A spring contact for 5 V signals at a few mA, eight in a row at 2.1 mm pitch, inside the shroud of a mains plug. With y measured from the shroud's mouth and z from its axis:

- The mating nose slides in from the front and stops at y = 20. Its top is at z = 10, and its front edge is rounded to 0.8 mm. Flat gold contacts, 0.1 mm proud, begin about 4 mm behind its front and run to 14.5 mm. It may sit 0.5 mm high or low.
- The finger is clamped from y = 20 to 21.5, at z = 10.5 to 10.8. In front of the clamp it may use a groove 1.4 mm wide, from y = 4.1, up to z = 12.35, with its upper corners rounded to 0.3 mm.
- A wire with a 0.4 mm tip is soldered under its tail, at z = 9.05, somewhere between y = 24 and 30.

It should press with 0.5 N or more on a centred nose, and touch the flat contact only after 12 mm of the stroke. Contacts may reach 70 °C. 800,000 a year.

Force and strain settle this spring. It is phosphor bronze, 0.3 mm thick and 1.2 mm wide, with its crown at y = 9, 11 mm in front of the clamp. A centred nose lifts the crown by 0.90 mm. That gives 0.60 N (3 x 110,000 x 0.0027 x 0.90 / 11³) at a strain of 0.33%. With the nose 0.5 mm low, 0.27 N remains; with it 0.5 mm high, the strain reaches 0.52%, as the tip stays free. That is about 570 MPa, so the strip must be of spring temper; half-hard strip would take a set. 

The crown's place also sets the timing: it meets the flat contact after about 12.7 mm of stroke.

The crown slopes at about 33° in front and 26° behind, so the nose lifts it going in and frees it coming out. The tip ends 0.2 mm above a centred nose, which therefore slides under it. A nose 0.5 mm high meets the tip, and needs a rounded front edge to lift it.

Such a nose also settles how far forward the tip may reach, which is y = 7.2. The crown rises by 1.40 mm and the tip by a further 0.34 mm, to z = 12.22. The groove's rounded corners stop a strip 1.2 mm wide at 12.27, so 0.05 mm stays clear. A tip at y = 6.5 and the same height would have to rise to 12.40, and the 0.13 mm that it lacks would raise the strain at the clamp to about 0.65%.

Behind the clamp the strip steps down by 1.45 mm to a flat tail, which ends at y = 28. It is made in a progressive die, with bends of 0.9 mm inside, and plated with gold on nickel.

CAD program (CadQuery, mm):

```python
"""Signal finger."""

import cadquery as cq

RECESS_H = 21
RECESS_L = 20
PLATE_T = 1.5
PLATE_END = RECESS_L + PLATE_T
SIGNAL_W = 1.2
SIGNAL_T = 0.3
SIGNAL_R = 0.9
TAIL_Z = 9.2
FINGER_END = 28
CROWN_Y = 9
CROWN_RISE = 1.45
FINGER_Z = (RECESS_H + SIGNAL_T) / 2
# The tip, at 7.2, stays clear of its groove's top when the nose sits high
FINGER = [(7.2, FINGER_Z - 0.3), (CROWN_Y, FINGER_Z - CROWN_RISE), (12, FINGER_Z), (PLATE_END + 0.6, FINGER_Z), (PLATE_END + 2.4, TAIL_Z), (FINGER_END, TAIL_Z)]


def leaf(points, w, t, r):
    """Bent strip, w wide along x, about a middle line of (y, z) points."""
    corners = [cq.Vector(0, y, z) for y, z in points]
    middle = cq.Wire.makePolygon(corners).fillet(r + t / 2)
    start = cq.Plane(origin=corners[0], xDir=(1, 0, 0), normal=corners[1] - corners[0])
    return cq.Workplane(start).rect(w, t).sweep(middle)


def make_signal_finger():
    return leaf(FINGER, SIGNAL_W, SIGNAL_T, SIGNAL_R)


result = make_signal_finger()
```
